- Stiffens a mandolin's arched top from inside, beneath one foot of the bridge.
- Two in each instrument: 6,000 a year.
- The top's underside is a sphere of 555.7 mm radius out to 108 mm from its crown.
- The bar runs nearly lengthwise, passes 29 mm beside the crown, is splayed 4° and stands square to the surface.
- Up to 150 N comes down at its middle.
- End blocks lie 121 mm behind the crown and 113 mm in front.
- The top must stay free to vibrate, so the bar should add little mass, least of all toward its ends.

Stiffness for little mass points to spruce, with the grain along the bar. The load comes at the middle, so the height belongs there: 12 mm, with a thickness of 5 mm.

The upper edge is an arc of the top's own radius, 555.7 mm, and the lower edge is straight. The arc falls 6.5 mm over half the length, so the ends taper to about 5.5 mm without another cut. Because the bar stands square to the sphere, a plain arc fits it. Across the 5 mm thickness the gap is under 0.01 mm, so no bevel is needed.

It is 170 mm long. Its ends then stay within 92 mm of the crown, well inside the spherical part.

Alone, over its full length, the bar would see 150 × 170 / 4 = 6,375 N·mm, or 53 MPa. That is too near spruce's strength for a lasting load, so the arch has to carry most of it. The bar is routed from a flat board.

CAD program (CadQuery, mm):

```python
"""Tone bar. The origin is the middle of its upper edge, not the top's crown; x runs along the bar and y up."""

from math import sqrt
import cadquery as cq

PLATE_T = 3.8
TOP_CROWN_T = 4.8
INNER_RECURVE_R = 20
ARCH = 12
ARCH_REACH = 112
BAR_L = 170
BAR_H = 12
BAR_T = 5

rise = ARCH + PLATE_T - TOP_CROWN_T
BAR_R = (ARCH_REACH**2 + rise**2) / (2 * rise) - INNER_RECURVE_R
end_y = sqrt(BAR_R**2 - (BAR_L / 2) ** 2) - BAR_R

bar = (
    cq.Workplane("XY")
    .moveTo(-BAR_L / 2, -BAR_H)
    .lineTo(BAR_L / 2, -BAR_H)
    .lineTo(BAR_L / 2, end_y)
    .threePointArc((0, 0), (-BAR_L / 2, end_y))
    .close()
    .extrude(BAR_T / 2, both=True)
)

result = bar
```
